Needed: the rear post of a cable machine's side frame, which joins the base to the overhead arm. There are two in each machine, 2,400 a year, and one part should serve both sides.

Datum: the post's centre line at floor level.

- The bottom end stands on a foot plate, 4.76 mm above the floor.
- The base's upright flange lies against the front face, 25.4 mm ahead of the datum. Two M10 bolts pass front to back at heights of 30 and 108 mm.
- The arm's tube, 76.2 mm across by 50.8 mm deep with a 2.3 mm wall, meets the post's top end squarely. The joint's centre is 1,691 mm up and 74 mm forward, on an axis leaning 3° forward.
- A crossmember bolts to the inner side with two M10 bolts, 116 mm apart along the post. Their midpoint is 1,090 mm up and 42.5 mm forward.
- Worst load: a level forward pull of 360 N, 1,858 mm above the floor.

The top joint settles the section: S235 tube of 76.2 × 50.8 × 2.3 mm, so that the arm can be butt welded and ground flush.

The post must stand upright against the base flange yet arrive at the arm leaning 3°. A single mandrel bend at 280 mm does this. Its 150 mm radius is about three times the tube's depth. The bend is well above the upper base bolt, so the flange lies on a straight face.

All holes are 11 mm and drilled in a jig. The crossmember's pair goes through both side walls, so the same post fits left and right, and the bolts can clamp across the whole tube.

As a check, let the post take the full pull alone. At the upper base bolt the moment is 360 × 1,750 = 630 N·m. Less the holes, the section modulus is about 8,100 mm³, which gives 78 MPa against a yield of 235.

The model, in FreeCAD:

```python
"""Rear upright. The origin is at floor level, 638 mm ahead of the post's centre line; y runs to the rear and z up."""

from math import cos, radians, sin, tan

import FreeCAD as App
import Part
from FreeCAD import Vector

PLATE = 4.76
TUBE_W, TUBE_H, TUBE_R = 76.2, 50.8, 4.5
WALL = 2.3
BOLT_HOLE = 11
POST_Y, KINK_Z, LEAN, BEND_R = 638, 280, 3, 150
ARM_Z = 1982
ARM_SLOPE = 4
ELBOW_TAIL = 120
POST_BOLTS = (30, 108)
CROSS_Z = 1090
CROSS_BOLTS = 116


def post_y(z):
    return POST_Y - (z - KINK_Z) * tan(radians(LEAN))


def along_post(y, z, d):
    """The (y, z) point a distance d up the leaning post from (y, z)."""
    return (y - d * sin(radians(LEAN)), z + d * cos(radians(LEAN)))


# the leaning post's axis meets the arm's plane, z = ARM_Z - y * tan(ARM_SLOPE)
ELBOW_Z = (ARM_Z - post_y(0) * tan(radians(ARM_SLOPE))) / (
    1 - tan(radians(LEAN)) * tan(radians(ARM_SLOPE))
)
ELBOW_ANGLE = 90 - LEAN - ARM_SLOPE
SPLICE = along_post(
    post_y(ELBOW_Z), ELBOW_Z, -BEND_R * tan(radians(ELBOW_ANGLE / 2)) - ELBOW_TAIL
)
CROSS_HOLES = [along_post(post_y(CROSS_Z), CROSS_Z, s * CROSS_BOLTS / 2) for s in (-1, 1)]

KINK_TANGENT = BEND_R * tan(radians(LEAN / 2))


def post_bar(w, h, r):
    bend_z = KINK_Z - KINK_TANGENT
    foot = Part.makeBox(w, h, bend_z - PLATE, Vector(-w / 2, POST_Y - h / 2, PLATE))
    corners = [e for e in foot.Edges if abs(e.tangentAt(e.FirstParameter).z) > 0.99]
    foot = foot.makeFillet(r, corners)

    section = max(foot.Faces, key=lambda f: f.CenterOfMass.z)
    bend_centre = Vector(0, POST_Y - BEND_R, bend_z)
    bend = section.revolve(bend_centre, Vector(1, 0, 0), LEAN)

    bend_end = Vector(0, *along_post(POST_Y, KINK_Z, KINK_TANGENT))
    leaning = section.rotated(bend_centre, Vector(1, 0, 0), LEAN).extrude(
        Vector(0, *SPLICE) - bend_end
    )
    return foot.multiFuse([bend, leaning]).removeSplitter()


upright = post_bar(TUBE_W, TUBE_H, TUBE_R).cut(
    post_bar(TUBE_W - 2 * WALL, TUBE_H - 2 * WALL, TUBE_R - WALL)
)
for y, z in CROSS_HOLES:
    upright = upright.cut(
        Part.makeCylinder(BOLT_HOLE / 2, 2 * TUBE_W, Vector(-TUBE_W, y, z), Vector(1, 0, 0))
    )
for z in POST_BOLTS:
    upright = upright.cut(
        Part.makeCylinder(
            BOLT_HOLE / 2, 2 * TUBE_H, Vector(0, POST_Y - TUBE_H, z), Vector(0, 1, 0)
        )
    )

result = upright.removeSplitter()
Part.show(result)
```
